We need the arm that carries a rear castor on a wheeled hoist. There are two per hoist, so 200 a year. It sits for good on top of a base leg, a steel box tube 30 mm wide whose top face is 120 mm above the floor.

Take the leg's pivot as datum. The leg ends 125 mm behind it. The castor's stem stands 46 mm outboard of the leg's centreline and 205 mm behind the pivot, so that the wheel swings clear of the leg. The castor seats 120 mm above the floor with a 30 mm round face. Its M10 stem is 40 mm long and takes a lock nut 11.4 mm high. The wheel trails the stem by 33 mm.

When the hoist catches a falling robot, each rear wheel pushes up with up to 0.5 kN. Indoor use, white like the rest of the hoist.

The arm only has to reach from the leg to the stem, so a straight piece of box tube does it: 50 × 25 × 2.5 mm in S235, laid flat on the leg and sawn square at 133 mm. It starts on the leg's centreline 102 mm behind the pivot. From there the stem is 113 mm away, and 20 mm of tube remain beyond the hole.

The height is 25 mm because 50 × 25 × 2.5 can be bought from stock. At 26 mm, only 1 mm more, it couldn't: 50 × 26 isn't a standard size. The designer of the plugs for the arm's two ends is asked for the size that fits 50 × 25 × 2.5 tube.

The 25 mm height suits the stem: 40 − 25 leaves 15 mm for the 11.4 mm nut. The 50 mm width gives the castor's round face a full seat and the weld some length.

With the wheel trailing outward, the lever to the end of the leg is about 121 mm. 0.5 kN × 121 mm is 61 N m, over 2,620 mm³ about 23 MPa, so plain mild steel is ample. One 10.5 mm hole goes through both walls, drilled in a jig. The arm is powder-coated after welding.

The part in build123d (millimetres):

```python
"""Rear castor arm. Its tube lies along z, from the middle of its end on the leg, 102 behind the leg's pivot; x points up."""

import math
from build123d import *

X, Y, Z = Vector(1, 0, 0), Vector(0, 1, 0), Vector(0, 0, 1)
BASE_BOX = (50, 100, 5)
LEG_BOX = (50, 30, 2.5)
LEG_AHEAD = 950
LEG_BEHIND = 125
BEAM_HALF, BEAM_BEVEL = 244, 10  # the beam's rear corner stops a leg that is splayed, its front corner one that is folded parallel
MAST_LEAN = 10
MAST_BOX = (50, 60, 2)
MAST_LENGTH = 1205
SPREADER_X = 228
SPREADER_DROP = 27
HUB = (38, 38, 4)
HOOK_D = 10
PIN_HOLE = 10.2
BOLT_HOLE = 10.5
PLATE_T = 4
CASTOR_ARM = (26, 50, 2.5)
REAR_CASTOR_ARM = (25, 50, 2.5)  # a stock tube
CASTOR_OUT = 56
CASTOR_END = 20
REAR_ARM_FROM, REAR_CASTOR = 102, (46, 205)  # behind the leg's pivot; out and behind, where the wheel swings clear of the leg
SKETCH_PLANES = {"x": Plane.YZ, "y": Plane.XZ, "z": Plane.XY}
WAYS = {"x": X, "y": Y, "z": Z}
FAR = 400


def belt(*wheels):
    """The face inside a belt that runs anticlockwise round circles (u, v, r); a negative r is a hollow corner."""
    normals, edges = [], []
    for a, b in zip(wheels, wheels[1:] + wheels[:1]):
        normals.append(math.atan2(b[1] - a[1], b[0] - a[0]) - math.acos(round((a[2] - b[2]) / math.dist(a[:2], b[:2]), 12)))
    on = lambda w, t: Vector(w[0] + w[2] * math.cos(t), w[1] + w[2] * math.sin(t))
    for k, w in enumerate(wheels):
        t0, t1 = normals[k - 1], normals[k]
        if w[2]:
            turn = (t1 - t0) % math.tau - (math.tau if w[2] < 0 else 0)
            edges.append(Edge.make_three_point_arc(on(w, t0), on(w, t0 + turn / 2), on(w, t1)))
        a, b = on(w, t1), on(wheels[(k + 1) % len(wheels)], t1)
        if (b - a).length > 1e-6:
            edges.append(Edge.make_line(a, b))
    return Face(Wire(edges))


def outline(*corners, r=0):
    """A polygon through (u, v) or (u, v, radius) with rounded corners."""
    if sum(a[0] * b[1] - a[1] * b[0] for a, b in zip(corners, corners[1:] + corners[:1])) < 0:
        corners = corners[::-1]
    wheels = []
    for k, c in enumerate(corners):
        p, radius = Vector(c[:2]), c[2] if len(c) > 2 else r
        a, b = ((Vector(corners[j % len(corners)][:2]) - p).normalized() for j in (k - 1, k + 1))
        centre = p + (a + b).normalized() * (radius / math.sin(math.acos(a.dot(b)) / 2))
        wheels.append((centre.X, centre.Y, math.copysign(radius, b.cross(a).Z)))
    return belt(*wheels)


def rect(u0, v0, u1, v1, r=0):
    return outline((u0, v0), (u1, v0), (u1, v1), (u0, v1), r=r)


def pad(axis, a, b, *faces, mode=Mode.ADD):
    """Extrudes sketches along an axis from a to b; their u and v are the other two axes in the order x, y, z."""
    extrude([Pos(WAYS[axis] * a) * (SKETCH_PLANES[axis] * f) for f in faces], b - a, dir=WAYS[axis], mode=mode)


def keep(axis, face):
    pad(axis, -FAR, FAR, face, mode=Mode.INTERSECT)


def rod(at, way, d, length):
    return Solid.make_cylinder(d / 2, length, Plane(Vector(at), z_dir=Vector(way)))


def holes(points, way, d, depth):
    add([rod(p, way, d, depth) for p in points], mode=Mode.SUBTRACT)


def tube_section(w, h, wall):
    return (rect(-w / 2, -h / 2, w / 2, h / 2, 2 * wall) - rect(wall - w / 2, wall - h / 2, w / 2 - wall, h / 2 - wall, wall)).faces()[0]


def sawn_tube(box, z0, z1, start=0, end=0):
    """Its ends are bevelled: they move by tan(angle) x y along the tube."""
    pad("z", z0 - 60, z1 + 60, tube_section(*box))
    a, b = (60 * math.tan(math.radians(angle)) for angle in (start, end))
    keep("x", outline((-60, z0 - a), (60, z0 + a), (60, z1 + b), (-60, z1 - b)))


def cross_holes(points, d=PIN_HOLE):
    holes([(-60, y, z) for y, z in points], X, d, 120)


SPREADER_ARM = (SPREADER_X - HUB[0] / 2 - HOOK_D / 2 - PLATE_T) / math.cos(math.radians(SPREADER_DROP))
REAR_CASTOR_OUT = math.dist((0, REAR_ARM_FROM), REAR_CASTOR)
TUBES = {"Base beam": (BASE_BOX, -BEAM_HALF, BEAM_HALF, -BEAM_BEVEL, BEAM_BEVEL),  # section, from, to, bevels
         "Base leg": (LEG_BOX, -LEG_BEHIND, LEG_AHEAD),
         "Castor arm": (CASTOR_ARM, 0, CASTOR_OUT + CASTOR_END),
         "Rear castor arm": (REAR_CASTOR_ARM, 0, round(REAR_CASTOR_OUT) + CASTOR_END),
         "Mast stub": ((MAST_BOX[0] - 5, MAST_BOX[1] - 5, 3), 0, 200, MAST_LEAN),
         "Mast": (MAST_BOX, 4, MAST_LENGTH, MAST_LEAN),
         "Spreader hub": (HUB, -112, 20),
         "Spreader arm": ((30, 30, 2), 0, SPREADER_ARM, -SPREADER_DROP, -SPREADER_DROP)}

with BuildPart() as arm:
    sawn_tube(*TUBES["Rear castor arm"])
    cross_holes([(0, round(REAR_CASTOR_OUT))], BOLT_HOLE)

result = arm.part
```
